Each hanging stem of a crop sprayer ends in a part that holds two spray nozzles side by side. A drone has four, so 8,000 are needed a year.

Datum in mm: the lower end of the stem on its axis, x along the nozzle row, z up.

- Stem: tube, 16 across. One M3 bolt crosses it at z = 12, along y.
- The same bolt holds a hose tee, whose back is a plane at y = 10.75.
- Nozzles at x = ±100, tops 35 to 45 below the stem's end, pointing straight down. Each is drawn up from below by an elbow's G1/8 thread, 11 long, of which 8 can enter the nozzle. A flat seal, 16 across and 1.2 thick when squeezed, lies between.
- Nozzle with tip and elbow: 47 g; at 2 g about 1 N.
- The stem gives way when it is knocked.
- Pesticide, sun, hosing.

The load is tiny, so stiffness and a square seat for the nozzles shape this part. PA6-GF30 is stiff and can be moulded with the socket and both seats in one shot.

From a socket round the stem two arms slope down to x = ±78 and then run level to the nozzles. They are 17 to 18 wide, with draft, and 12.5 high, cored from below by three pockets each, which leaves walls of 2.5 mm and cross ribs. All pockets open downward, so no slide is needed for them.

The socket takes in 31 mm of the stem, and a 2.5 mm floor stops the stem's end. For draft its bore widens from 16.1 at the floor to 16.6 at the mouth, so the nozzle row can rock by 0.7° to each side, which is 1.2 mm at a nozzle. The M3 bolt draws the walls in by 0.3 mm onto the stem, but it lies along the axis of this rocking, so it leaves the play and holds the row by friction alone. If it presses each wall on the stem with 500 N, a friction of 0.2 at 2 mm from its axis holds 2 x 500 x 0.2 x 2 = 400 N mm, against 100 from one nozzle at 2 g. The row must therefore be set square to the stem before the bolt is drawn tight. It is slim enough to pass behind the hose tee. The M3 hole is drilled afterward at 3.4, which saves a slide.

At each nozzle only 3 mm of material lies between elbow and seal, so 6.8 mm of the thread still enters the nozzle. A recess of 16.5 centres the seal.

The model, in FreeCAD:

```python
"""Nozzle yoke. The origin is on the stem's axis, 166 above the stem's lower end, which is at z = -166 here; x, y and z point as in the brief."""

import FreeCAD as App
import Part
from FreeCAD import Vector
from math import radians, tan

DRAFT = 0.6
ROOT_R = 1.2
CLEAR = {3: 3.4, 4: 4.5, 5: 5.5, 6: 6.6}  # clearance holes
STEM_D = 16
STEM_FOOT = -166
YOKE_TOP, YOKE_FORK, YOKE_KNEE, YOKE_EYE, YOKE_W, YOKE_H, YOKE_WALL, YOKE_BOLT_Z = -135, -160, 78, -203, 17, 13, 2.5, -154
NOZZLE_X = 100
UP = Vector(0, 0, 1)


def slope(angle):
    return tan(radians(angle))


def drafted(x0, x1, width, z0, z1, draft):
    """A block from z0 down to z1, centred on y; its sides lean in by draft on the way."""
    lean, half = (z0 - z1) * slope(draft), width / 2
    # a wedge tapers along y, so it is stood up afterward
    wedge = Part.makeWedge(x0 + lean, z1, -half + lean, -half, x0,
                           x1 - lean, z0, half - lean, half, x1)
    return wedge.rotated(Vector(0, 0, 0), Vector(1, 0, 0), 90)


def peg(d, z0, z1, draft=0, x=0):
    """A round boss or hole, d across at z0, that narrows by draft toward z1."""
    length = abs(z1 - z0)
    base = Vector(x, 0, min(z0, z1))
    if not draft:
        return Part.makeCylinder(d / 2, length, base)
    r0, r1 = d / 2, d / 2 - length * slope(draft)
    if z1 < z0:
        r0, r1 = r1, r0
    return Part.makeCone(r0, r1, length, base)


def both_arms(shape):
    """The shape and its copy on the other arm."""
    return [shape, shape.rotated(Vector(0, 0, 0), UP, 180)]


def yoke_line(drop, end):
    """The yoke's back in x and z, lowered by drop."""
    half = [(0, YOKE_FORK - drop), (YOKE_KNEE, YOKE_EYE - drop), (end, YOKE_EYE - drop)]
    return [(-x, z) for x, z in reversed(half[1:])] + half


def under_yoke(drop):
    outline = yoke_line(drop, 170) + [(170, -300), (-170, -300)]
    points = [Vector(x, -70, z) for x, z in outline]
    return Part.Face(Part.makePolygon(points + points[:1])).extrude(Vector(0, 140, 0))


def yoke_pockets():
    foot = YOKE_EYE - YOKE_H
    below = under_yoke(3)
    pockets = []
    for x0, x1 in ((11.5, 36), (38, 62), (64, 89.5)):
        pocket = drafted(x0, x1, YOKE_W - 2 * YOKE_WALL, YOKE_FORK, foot, -0.5).common(below)
        edges = [e for e in pocket.Edges if e.CenterOfMass.z > foot + 1]
        pockets += both_arms(pocket.makeFillet(ROOT_R, edges))
    pockets += both_arms(peg(16.5, YOKE_EYE - 3, foot - 1, -DRAFT, x=-NOZZLE_X))
    return pockets


def yoke_moulding():
    end, foot, d = NOZZLE_X + YOKE_W / 2 + 2, YOKE_EYE - YOKE_H, STEM_D + 2 * YOKE_WALL
    yoke = drafted(-NOZZLE_X, NOZZLE_X, YOKE_W, YOKE_FORK, foot, -0.5)
    yoke = yoke.common(under_yoke(0))
    # the seams of the round bosses lie inside the arms
    for boss in both_arms(peg(2 * (end - NOZZLE_X), YOKE_EYE, foot, -1.5, x=-NOZZLE_X)):
        yoke = yoke.fuse(boss)
    yoke = yoke.removeSplitter()

    # the socket's seam faces y, clear of the arms
    socket = peg(d - 0.6, YOKE_TOP, YOKE_FORK - YOKE_H - 8, -1.2)
    yoke = yoke.fuse(socket.rotated(Vector(0, 0, 0), UP, 90))
    yoke = yoke.cut(under_yoke(YOKE_H - 0.5))
    yoke = yoke.cut(peg(STEM_D, STEM_FOOT - 2.5, foot, -DRAFT)).removeSplitter()

    # the roots of the arms on the socket, and the rim of the hollow's ceiling
    roots = [e for e in yoke.Edges
             if abs(e.CenterOfMass.x) < d and -172 < e.CenterOfMass.z < YOKE_FORK and e.Length > 5]
    yoke = yoke.makeFillet(ROOT_R, roots)

    for pocket in yoke_pockets():
        yoke = yoke.cut(pocket)
    yoke = yoke.cut(peg(STEM_D + 0.1, STEM_FOOT, YOKE_TOP, -0.5))
    for hole in both_arms(peg(10, YOKE_EYE + 1, foot, x=-NOZZLE_X)):
        yoke = yoke.cut(hole)
    return yoke


def make_nozzle_yoke():
    bolt = Part.makeCylinder(CLEAR[3] / 2, 2 * STEM_D, Vector(0, -STEM_D, YOKE_BOLT_Z), Vector(0, 1, 0))
    return yoke_moulding().cut(bolt)


result = make_nozzle_yoke()
Part.show(result)
```
